An aluminium electronics box on a tunnel robot is closed by a flat lid. Something must keep damp and dust out of the joint, to IP65.

- The box has a rebate round its opening: 3 mm wide, 2 mm deep, 176 × 132 mm outside, with 13.5 mm corners.
- The lid, 3 mm aluminium, comes to rest on the metal outside the rebate.
- Eight M4 screws lie outside the rebate, in two rows 140 mm apart along the long sides. There are none between the rows.
- The seal must stay in place while the lid is off and the box stands upright.
- Air up to 40 °C.
- 60 a year, fitted by hand.

With no screws along the short sides, a stiff seal could lift the lid between the rows. I choose soft closed-cell foam, which needs little force and doesn't soak up water.

The foam is 3 mm thick in a 2 mm rebate. When the lid meets the metal, the foam is squeezed by a third, however hard the screws are tightened.

One closed ring is laser-cut from sheet, so there is no joint to leak and no die to pay for. Its outside is 175.6 × 131.6 mm, 0.2 mm inside the rebate's wall all round, so it drops in without buckling. The band is 3.3 mm wide and overhangs the opening by 0.5 mm. It needs no screw holes, because all the lid's own screws lie outside it. A self-adhesive back holds it in the upright box during service.

IP65 remains to be tested on the closed box.

CAD program (CadQuery, mm):

```python
"""Pod gasket."""

import cadquery as cq

POD_W = 180
POD_H = 150
POD_SIDE = 5
POD_SILL = 12
POD_HEAD = 12
POD_R = 10.5
GASKET_T = 3
REBATE_W = 3


def pod_room(more=0):
    """A gasket-thick plate of the pod's inside, or one that much larger all round."""
    return (
        cq.Workplane("XY")
        .center(0, (POD_SILL - POD_HEAD) / 2)
        .rect(POD_W - 2 * POD_SIDE + 2 * more, POD_H - POD_SILL - POD_HEAD + 2 * more)
        .extrude(GASKET_T)
        .edges("|Z")
        .fillet(POD_R + more)
    )


result = pod_room(REBATE_W - 0.2).cut(pod_room(-0.5))
```
